Where a 15.5 mm cable enters an outdoor control box, a fitting must join the box wall to a sealing gland. Lengths are measured along the cable from the outer face of the wall.
- Wall: 4.6 mm thick. Its hole is a conical seat, 29 mm across outside and 25 mm inside, for an O-ring 25 x 2.
- Inside the wall sits a locknut M25 x 1.5, 6 mm thick.
- Outside, a gland nut M25 x 1.5 with 15 mm of thread presses a rubber sleeve, 21 mm outside and 7.7 mm long, onto the jacket by way of a collet 20.8 mm across.
- The fitting is screwed in before the cable is threaded. It must also be held still later, when the gland nut is tightened with the cable in place.
- A clamp inside the box takes the cable's pull.
- IP55, -30 to 40 °C.
- Two per box, 60,000 a year.

The fitting needs two outside threads and has to be held in two situations. Before the cable is in, a 16 mm hexagon key fits through the neck into a socket 16.2 mm across flats. The 15.5 mm jacket later passes through the same socket. After that, a hook spanner holds the fitting by a 5 mm notch in the rim.

The stem reaches 12 mm inward: 4.6 mm of wall, 6 mm of locknut and 1.4 mm to spare. A land around its root pushes the O-ring into the conical seat. The neck is bored 21 mm to take the rubber sleeve, which rests on the shoulder around the hexagon.

I use PA6 with 30% glass, as the threads stay tightened for years. Between bore and rim the cone would be nearly 10 mm of solid nylon and would sink, so a ring 6 mm deep is cored out from behind. Two splits form the neck's thread, and the core unscrews from the stem.

The part in CadQuery (millimetres):

```python
"""Cable entry."""

from math import cos, radians
import cadquery as cq

SLOPE = 0.01  # draft of moulded faces
GLAND_D = 25
GLAND_L = 14
GLAND_BORE = 21
SLEEVE_AT = 4
NECK = [(GLAND_D / 2, 0), (GLAND_D / 2, GLAND_L), (GLAND_BORE / 2 + 0.1, GLAND_L), (GLAND_BORE / 2, SLEEVE_AT)]
CONE_L = 9
STEM_L = 12
STEM_FLOOR, CONE_HOLLOW = 5, [(14.7, 0), (14.8, 6), (16.4, 6), (17.9, 0)]

profile = [
    (0, STEM_FLOOR),
    (10, STEM_FLOOR),
    (10.2, -STEM_L),
    (GLAND_D / 2, -STEM_L),
    (GLAND_D / 2, 0),
    *CONE_HOLLOW,
    (19.7, 0),
    (19.6, 1),
    (16.8, CONE_L),
    *((r, z + CONE_L) for r, z in NECK),
    (0, CONE_L + SLEEVE_AT),
]
entry = cq.Workplane("XZ").polyline(profile).close().revolve(360, (0, 0, 0), (0, 1, 0))

depth = CONE_L + SLEEVE_AT - STEM_FLOOR
hexagon = (  # takes a 16 mm key
    cq.Workplane("XY", origin=(0, 0, STEM_FLOOR))
    .polygon(6, 2 * 9.35)
    .workplane(offset=depth)
    .polygon(6, 2 * (9.35 + depth * SLOPE / cos(radians(30))))
    .loft(ruled=True)
)
entry = entry.cut(hexagon)

# a hook spanner holds it here once the cable is in
notch = cq.Workplane("XY").box(4.5, 5, 4.5, centered=(False, True, False)).translate((16.5, 0, 0))
entry = entry.cut(notch)

result = entry
```
